This carriage slides sideways in a vial-handling robot and carries its upright lift. 2,000 are needed a year.

- Datum: the drive screw's axis; x forward, y along the travel from the carriage's middle, z up.
- Guides: two 8 mm rods along y at x -37 and +31, z 0, in plain bushes 10 mm outside and 12 mm long.
- Drive: a bronze nut, 14 mm across and 24 mm long; up to 110 N. Its 8 mm screw turns in 16 mm bearings that stand 2 mm in from each wall.
- Travel: at least 200 mm between walls 283 mm apart.
- Lift: two upright 8 mm rods at x 49, y ±31.5, held only here. Between them at y 0 an upright 8 mm screw with 5 mm journals turns in two 5 x 16 x 5 bearings.
- Lift motor: stands on four M4 screws at x -50 and -19, y ±30.
- Flex cable: runs below at x 17, rises to z 2, and goes up through the carriage at y -26. It needs 10 mm of width, and 8 mm where it goes up.
- Below: frame floor at z -19; a reflective sensor at x 40 with its top at z -16 must see the carriage.
- Carried mass: about 1.6 kg, with an arm reaching 210 mm ahead of the lift.

Guides, nut and cable all run along y, so one section serves the whole length. I saw the carriage from a 6063-T6 extrusion, face it to 80 mm, and bore it. With walls 283 mm apart that leaves 203 mm of travel. A recess in each end, 17 mm across and 2.5 mm deep, takes in the screw's bearing there; without them only 199 mm would be left.

Each guide bore is reamed right through in one pass, so the bushes at its two ends line up. They use the full 80 mm against tilting.

The body is 28 mm high. The upright rods press into 7.98 mm holes through all of it, which is their only hold. The lift screw's bearings sit in its top and bottom faces, as far apart as the height allows.

The nut is bonded into a 14.05 mm seat. A tunnel 12 mm wide and 20 mm high takes the flex cable and leaves an 8 mm roof, with an 8 mm hole for the cable. A second recess takes out metal between rear rod and screw.

The underside is at z -14, 2 mm above the sensor and 5 mm above the floor.

CAD program (build123d, mm):

```python
"""X carriage. The drive screw's axis, the brief's datum, lies at x 165, z 174 here; y is the same."""

from math import atan2, cos, radians, tan
from build123d import *

JACK = 2.845
BUS_JACK = 3.5
CARRIAGE_HALF = 40
FRAME_X = (110, 224)
X_RODS = (128, 196)
X_SCREW = 165
X_LEVEL = 174
CARRIAGE_Z = (160, 188)
ROD = 8
BOND = 0.05  # the gap for retaining compound or glue
ROD_SEAT = ROD - 0.02
SEAT_625 = 15.99
Z_X = 214
Z_RODS = (-31.5, 31.5)
Z_SPACERS = [(x, y) for x in (115, 146) for y in (-30, 30)]
FLEX_X, FLEX_HOLE = 182, -26  # the flex cable rolls in a tunnel under the X carriage and rises through it
HP_THREAD = 4.826
FERRULE_ANGLE = 40
PITCH = {2: 0.4, 3: 0.5, 4: 0.7, 5: 0.8, 8: 1.25, HP_THREAD: 0.794, JACK: 0.635, BUS_JACK: 0.6}
CUT = Mode.SUBTRACT


def spot(along, u, v, w):
    """A point w along an axis; u and v are the other two coordinates, in the order x, y, z."""
    return Vector(*{"X": (w, u, v), "Y": (u, w, v), "Z": (u, v, w)}[along])


def rectangle(u, v, r=0):
    return [(u[0], v[0], r), (u[1], v[0], r), (u[1], v[1], r), (u[0], v[1], r)]


def outline(corners, along="Z", level=0, inset=0):
    """A closed wire through corners (u, v) or (u, v, radius), drawn inset further in."""
    points = [Vector(c[0], c[1]) for c in corners]
    hand = 1 if sum(a.cross(b).Z for a, b in zip(points, points[1:] + points[:1])) > 0 else -1
    runs = []
    for k, corner in enumerate(corners):
        a, b = (points[k] - points[k - 1]).normalized(), (points[(k + 1) % len(points)] - points[k]).normalized()
        turn = atan2(a.cross(b).Z, a.dot(b))
        tip = points[k] + Vector(-a.Y - b.Y, a.X + b.X) * (hand * inset / (1 + a.dot(b)))
        r = corner[2] if len(corner) > 2 else 0
        r = r and max(r - inset * (1 if turn * hand > 0 else -1), 0.2)
        reach = r * tan(abs(turn) / 2)
        run = [tip - a * reach, tip + (b - a).normalized() * (r / cos(turn / 2) - r), tip + b * reach] if r else [tip]
        runs.append([spot(along, p.X, p.Y, level) for p in run])
    edges = []
    for run, after in zip(runs, runs[1:] + runs[:1]):
        if len(run) == 3:
            edges.append(Edge.make_three_point_arc(*run))
        if (run[-1] - after[0]).length > 1e-6:
            edges.append(Edge.make_line(run[-1], after[0]))
    return Wire(edges)


def prism(corners, span, along="Z", draft=0, mode=Mode.ADD, at=((0, 0),), inset=0):
    """Extrudes an outline from span[0] to span[1], narrowing by the draft, once at each place."""
    start = outline(corners, along, span[0], inset)
    if draft:
        solid = Solid.make_loft([start, outline(corners, along, span[1], inset + abs(span[1] - span[0]) * tan(radians(draft)))], ruled=True)
    else:
        solid = Solid.extrude(Face(start), spot(along, 0, 0, span[1] - span[0]))
    add([Pos(spot(along, u, v, 0)) * solid for u, v in at], mode=mode)


def tap_drill(d):
    return round(d - PITCH[d] + 0.001, 1)


def machined(table):
    """Cuts rows of (face, level, kind, d, depth, places). Kinds: drill, tap, thread (in a hole that is there), bore and plunge (flat floor), seat (finished, flat floor), ream, sink, cone (for a ferrule),
    slot and vee (between two places), flat and step (a rectangle, open on three sides)."""
    for face, level, kind, d, depth, at in table:
        along, inward = face[1], -1 if face[0] == "+" else 1
        if kind == "slot":
            (u0, v0), (u1, v1) = at
            prism(rectangle((u0 - d / 2, u1 + d / 2), (v0 - d / 2, v1 + d / 2), d / 2), (level, level + inward * depth), along, mode=CUT)
            continue
        if kind == "vee":
            start, end = (spot(along, u, v, level) for u, v in at)
            down = spot(along, 0, 0, inward)
            side = down.cross(end - start).normalized() * d / 2
            add(Solid.extrude(Face(Wire.make_polygon([start - side, start + side, start + down * depth])), end - start), mode=CUT)
            continue
        if kind in ("flat", "step"):
            prism(rectangle(*zip(*at)), (level, level + inward * depth), along, mode=CUT)
            continue
        r = d / 2
        if kind == "tap":
            core, deep = tap_drill(d) / 2, depth + 2.5 * PITCH[d]
            profile = [(r, 0), (r, depth), (core, depth), (core, deep), (0, deep + 0.364 * core)]
        elif kind == "drill":
            profile = [(r, 0), (r, depth), (0, depth + 0.364 * r)]
        elif kind == "sink":
            profile = [(r, 0), (0, depth)]
        elif kind == "cone":
            profile = [(r, 0), (r - depth * tan(radians(FERRULE_ANGLE / 2)), depth), (0, depth)]
        else:
            profile = [*([(r + 0.3, 0), (r, 0.3)] if kind in ("seat", "ream") else [(r, 0)]), (r, depth), (0, depth)]
        tool = Solid.revolve(Face(outline([(0, 0), *profile], "Y")), 360, Axis.Z)
        add([Plane(spot(along, u, v, level), z_dir=spot(along, 0, 0, inward)).location * tool for u, v in at], mode=CUT)


NUT = 14
X_NUT_LENGTH = 24
BUSH = 10
X_SECTION = [(FRAME_X[0] + 1, CARRIAGE_Z[0], 1), (137, CARRIAGE_Z[0], 1), (137, 171, 2), (154, 171, 2), (154, CARRIAGE_Z[0], 1), (176, CARRIAGE_Z[0], 1), (176, 180, 2), (188, 180, 2), (188, CARRIAGE_Z[0], 1),
             (Z_X + 10.5, CARRIAGE_Z[0], 1), (Z_X + 10.5, CARRIAGE_Z[1], 1), (FRAME_X[0] + 1, CARRIAGE_Z[1], 1)]
X_CARRIAGE_HOLES = [
    ("+Y", CARRIAGE_HALF, "ream", BUSH, 2 * CARRIAGE_HALF + 0.5, [(x, X_LEVEL) for x in X_RODS]), ("+Y", CARRIAGE_HALF, "drill", 11, 2 * CARRIAGE_HALF + 0.5, [(X_SCREW, X_LEVEL)]),
    ("+Y", CARRIAGE_HALF, "bore", 17, 2.5, [(X_SCREW, X_LEVEL)]), ("+Y", CARRIAGE_HALF, "seat", NUT + BOND, X_NUT_LENGTH + 2.5, [(X_SCREW, X_LEVEL)]), ("-Y", -CARRIAGE_HALF, "bore", 17, 2.5, [(X_SCREW, X_LEVEL)]),
    ("+Z", CARRIAGE_Z[1], "ream", ROD_SEAT, 28.5, [(Z_X, y) for y in Z_RODS]), ("+Z", CARRIAGE_Z[1], "drill", 13, 28.5, [(Z_X, 0)]), ("+Z", CARRIAGE_Z[1], "seat", SEAT_625, 5, [(Z_X, 0)]),
    ("+Z", CARRIAGE_Z[1], "tap", 4, 11.5, Z_SPACERS), ("+Z", CARRIAGE_Z[1], "drill", 8, 8.5, [(FLEX_X, FLEX_HOLE)]), ("-Z", CARRIAGE_Z[0], "seat", SEAT_625, 5, [(Z_X, 0)])]

with BuildPart() as carriage:
    prism(X_SECTION, (-CARRIAGE_HALF, CARRIAGE_HALF), "Y")
    machined(X_CARRIAGE_HOLES)

result = carriage.part
```
